Two upright guides keep a mower's floating deck from swinging fore and aft, 600 a year. Heights are from the deck's top face. Each guide stands in a flange ring of 20.2 mm bore, 6 mm high, and slides through a fixed bush of 20.5 mm bore. The bush's narrow land is 225 mm up at the lowest cut and 95 mm up at the highest, and the deck may float 10 mm lower still. Above the bush sits a coil spring; its upper end pushes a 3 mm washer whose underside must be held 298 mm up, with up to 220 N, by a 6 mm cross pin. On a 50 degree slope each guide takes 345 N sideways at the bush. Dust, wet grass and constant small movement.

Bright-drawn bar already has the size and finish that a sliding guide needs, so the rod is 20 mm S355 bar, faced, chamfered and cross-drilled. It is welded into its flange and zinc plated with it.

Bending sets the diameter. With the deck floating at its lowest, the bush is 229 mm above the flange: 345 × 229 = 79 N m, over 785 mm³, is 101 MPa. That leaves a good margin for jolts.

The weld must carry the same 79 N m. Under the flange there is room for only a 1 mm fillet; its 0.7 mm throat round the bar gives 220 mm³, so 359 MPa, which is past yield. The rod therefore also needs a 4 mm fillet all round on top of the flange: a 2.8 mm throat, 880 mm³ and 90 MPa.

The rod is 315 mm long and starts 1 mm above the deck, so the weld under the flange does not stand proud. The 6.2 mm cross hole is 303 mm up the rod. Its pin then rests on the washer at 301 mm above the deck, and 12 mm of bar remains above the hole's centre. The 1 mm chamfer leads bush, spring and washer on.

CAD program (build123d, mm):

```python
"""Guide rod. Its lower end is at z = 0, 1 mm above the deck's top face; DECK_Z, ROD_TOP and ROD_PIN_Z are heights from the ground."""

from build123d import *

CROSS_HOLE = 6.2
DECK_Z = 215
ROD_D = 20
ROD_TOP = 531
ROD_PIN_Z = 519


def outline(points, radius=0):
    """A polygon, with its corners rounded."""
    area = sum(a[0] * b[1] - a[1] * b[0] for a, b in zip(map(tuple, points), map(tuple, points[1:] + points[:1])))
    with BuildSketch() as shape:
        Polygon(*points[:: 1 if area > 0 else -1], align=None)
        if radius:
            fillet(shape.vertices(), radius)
    return shape.sketch


def turned(points):
    """A body of revolution about z through (diameter, z) points."""
    with BuildPart() as body:
        with BuildSketch(Plane.XZ):
            add(outline([(d / 2, z) for d, z in points]))
        revolve(axis=Axis.Z)
    return body.part


def drill(plane, places, diameter, depth=None):
    """Round holes square to a plane, to be subtracted: right through, or so deep each way."""
    with BuildPart() as holes:
        with BuildSketch(plane):
            with Locations(*places):
                Circle(diameter / 2)
        extrude(amount=depth or 2000, both=True)
    return holes.part


top = ROD_TOP - DECK_Z - 1
with BuildPart() as rod:
    add(turned([(0, 0), (ROD_D, 0), (ROD_D, top - 1), (ROD_D - 2, top), (0, top)]))
    add(drill(Plane.YZ, [(0, ROD_PIN_Z - DECK_Z - 1)], CROSS_HOLE), mode=Mode.SUBTRACT)

result = rod.part
```
